Between the pointer shaft of a gauge and its hairspring sits a small ring that grips both and passes on up to 0.2 N·mm. The shaft's seat is 2.03 mm in diameter and 1.75 mm long, and ends in front at the back face of the pinion's teeth; the spring is a 0.1 x 0.4 mm strip whose first half turn has an inner radius of 1.8 mm, with its middle 0.5 mm behind that face. Neither joint may be soldered or glued, the shaft is pushed in from the front, and 200,000 are needed a year.

The spring needs a groove, and the shaft a press fit that does not slip. A turned brass ring, 1.5 mm long, gives both: bore and outside are cut in one chucking, so the spring runs true to the shaft.

The bore is reamed to 2 mm, up to 0.03 mm tight on the seat, and a countersink in its front face leads the shaft in. The spring lies on a 3.6 mm diameter, 0.4 mm wide. A 4.1 mm shoulder stands behind it, and a 0.3 mm rim in front is staked over the strip's first half turn. That rim has to flow without splitting, so the brass is the ductile, unleaded C260. The ring butts against the pinion's teeth, which places the spring axially.

CAD program (CadQuery, mm):

```python
"""Collar. Its front rim is staked over the hairspring's first half turn, and is drawn as set.

Before staking, the front is a plain 3.6 mm diameter and about 0.13 mm longer, so that the spring slips on.
z = 0 is the ring's back end, 1.5 mm behind the back face of the pinion's teeth; z runs to the front.
"""

import cadquery as cq

HAIR_W = 0.4
COLLAR_D = 3.6
COLLAR_RIM = 4.1
COLLAR_BORE = 2
COLLAR_L = 1.5
STAKE_H = 0.3

edge = 0.1

# A round piece standing on z = 0, with both ends chamfered.
collar = (
    cq.Workplane("XY")
    .circle(COLLAR_RIM / 2)
    .extrude(COLLAR_L - HAIR_W - STAKE_H)
    .faces(">Z")
    .workplane()
    .circle(COLLAR_D / 2)
    .extrude(HAIR_W)
    .faces(">Z")
    .workplane()
    .circle(COLLAR_RIM / 2)
    .extrude(STAKE_H)
    .faces("<Z or >Z")
    .edges()
    .chamfer(edge)
)

result = (
    collar.faces(">Z")
    .workplane()
    .cskHole(COLLAR_BORE, COLLAR_BORE + 0.2, 90)
)
```
